The cover closes the rear of a gripper's air cylinder and stops the piston on its return. All depths are from the body's rear face, and nothing may stand out beyond that face.

The seat is a 26 mm bore, hard anodised. A 26 × 1.2 retaining ring holds the cover from behind; its inner face is 3.0 mm deep and its lugs reach in to 19.6 mm diameter. The seat is clean and cylindrical from 4.4 mm on. An air passage, 1.5 mm wide, enters through the wall at 8.2 mm and must stay open. The piston's flat rear face, with a 9.6 mm countersink in its middle, has to stop at 9.0 mm.

Pressure reaches 8 bar, or 425 N on the cover. The fitter pushes it in by hand and may need to pull it out again. 400 a year.

A round part with a seal groove is lathe work, in 6061-T6 and anodised. The rim is 25.94 mm in diameter, which still slides in the seat after both coats. It is 4.6 mm thick and rests on the retaining ring, so its front face lies 7.6 mm deep.

The O-ring groove is 23.6 mm in diameter and 2 mm wide, from 4.6 to 6.6 mm deep. That puts it on the clean part of the seat and short of the air passage. A 23.5 × 1.5 ring is squeezed to 1.2 mm there.

A 14 mm boss rises 1.4 mm to meet the piston at 9.0 mm. Around it stays a ring-shaped space, so air from the passage can always reach the piston.

Behind, a 12 mm hub, 2.5 mm long, gives pliers a hold. It passes inside the ring's lugs and ends 0.5 mm below the rear face.

CAD program (OpenSCAD, mm):

```openscad
// Rear cover. Along Z, from the rim's inner face: the boss rises toward the piston, and the hub behind is there to grip it by.

$fn = 96;
eps = 0.01;

LEAD_IN = 0.3;
BODY_L = 41;
STROKE = 5;
BORE_FLOOR_X = -19.5;
SEAL_LEAD = 30;
RING_LIP = 1.8;
RING_T = 1.2;
PISTON_L = 7.5;
PISTON_X = BORE_FLOOR_X - STROKE;
COVER_D = 25.94;
COVER_T = 4.6;
COVER_HUB_D = 12;
COVER_HUB_L = 2.5;
COVER_GROOVE_D = 23.6;
COVER_GROOVE_W = 2;
COVER_GROOVE_Z = 2;
COVER_LEAD = 0.6;
COVER_BOSS_D = 14;  // the boss stops the piston and keeps the rear port open
RING_X = -BODY_L + RING_LIP;
COVER_X = RING_X + RING_T + COVER_T;
COVER_BOSS_L = PISTON_X - PISTON_L - COVER_X;

r = COVER_D / 2;
boss = COVER_BOSS_D / 2;
hub = COVER_HUB_D / 2;
end = COVER_T + COVER_HUB_L;

// Half section of an O-ring's groove, down to diameter d.
module groove(d, width, middle) {
    translate([d / 2, middle - width / 2])
        square([r - d / 2 + eps, width]);
}

module cover() {
    rotate_extrude()
        difference() {
            polygon([
                [0, -end],
                [hub - LEAD_IN, -end],
                [hub, -end + LEAD_IN],
                [hub, -COVER_T],
                [r, -COVER_T],
                [r, -COVER_LEAD],
                [r - COVER_LEAD * tan(SEAL_LEAD), 0],
                [boss, 0],
                [boss, COVER_BOSS_L - LEAD_IN],
                [boss - LEAD_IN, COVER_BOSS_L],
                [0, COVER_BOSS_L]
            ]);
            groove(COVER_GROOVE_D, COVER_GROOVE_W, -COVER_GROOVE_Z);
        }
}

cover();
```
